The cup of a vending machine is handed out through an opening that a sliding panel closes.

Datum: centre of the opening, z up.

- The opening in the door is 352 × 180 mm.
- Two upright guides have grooves 6 mm wide. Their lips are at x ±182.5 mm and their bottoms at x ±190.5 mm.
- Shut, the panel's top edge rests against rubber buffers at z +99 mm. It then moves down 200 mm and must clear the opening.
- A steel drive bracket lies on the panel's rear face with M4 screws at x ±15, z -112 mm. It reaches up to z -102 mm and should not be seen through the opening.
- Customers see dimly through it, and may push it with 50 N in the middle or strike it.
- Food area, wiped daily. 300 a year.

People will hit this panel, so it is tinted polycarbonate, which bends where acrylic would crack. It is routed from 5 mm sheet.

At 380 mm wide it sits 7.5 mm deep in each groove with 0.5 mm of play. It is 197 mm high, so it laps the opening by 8 mm below and 9 mm above, and its top edge ends 11 mm under the opening after 200 mm of travel.

A 50 N push over the 365 mm between guides bows it by 50 × 365³ / (48 × 2,300 × 2,052) = 11 mm. That is soft, but draws the edges in by less than 1 mm in all, so they stay in their grooves.

The bracket screws to a tab 60 mm wide that hangs 36 mm below the panel. This keeps steel out of sight without making the whole panel taller. All corners are rounded.

The part in FreeCAD (millimetres):

```python
"""Hatch panel. Its front face lies on y = 0 and its tab's lower edge on z = 0, which is 134 mm below the centre of the opening when shut."""

import FreeCAD as App
import Part
from FreeCAD import Vector


def around(centre, half):
    return (centre - half, centre + half)


Y = Vector(0, 1, 0)
CLEAR = {3: 3.4, 4: 4.5, 5: 5.5, 6: 6.6, 8: 9}  # clearance holes, ISO 273 medium
PANEL_HALF = 190
PANEL_ZS = (588, 785)  # lower and upper edge above the ground, when shut; the opening's centre is at 686
PANEL_T = 5
PANEL_TAB = 36
PANEL_SCREWS = [(x, 22) for x in around(0, 15)]  # above the tab's lower edge


def round_corners(shape, corners, radius):
    """Fillets the edges along Y that stand at corners (x, z)."""
    points = [Vector(x, PANEL_T / 2, z) for x, z in corners]
    edges = [e for e in shape.Edges if any((e.CenterOfMass - p).Length < 1e-3 for p in points)]
    return shape.makeFillet(radius, edges)


def holes(shape, centres, d):
    """Cuts holes along Y through the panel at centres (x, z)."""
    return shape.cut([Part.makeCylinder(d / 2, PANEL_T, Vector(x, 0, z), Y) for x, z in centres])


top = PANEL_ZS[1] - PANEL_ZS[0] + PANEL_TAB
half = [(30, 0, 4), (30, PANEL_TAB, 6), (PANEL_HALF, PANEL_TAB, 4), (PANEL_HALF, top, 4)]

panel = Part.makeBox(2 * PANEL_HALF, PANEL_T, top - PANEL_TAB, Vector(-PANEL_HALF, 0, PANEL_TAB))
tab = Part.makeBox(2 * 30, PANEL_T, PANEL_TAB, Vector(-30, 0, 0))
part = panel.fuse(tab).removeSplitter()
for radius in (6, 4):
    part = round_corners(part, [(side * x, z) for x, z, r in half if r == radius for side in (-1, 1)], radius)
part = holes(part, PANEL_SCREWS, CLEAR[4])

result = part
Part.show(result)
```
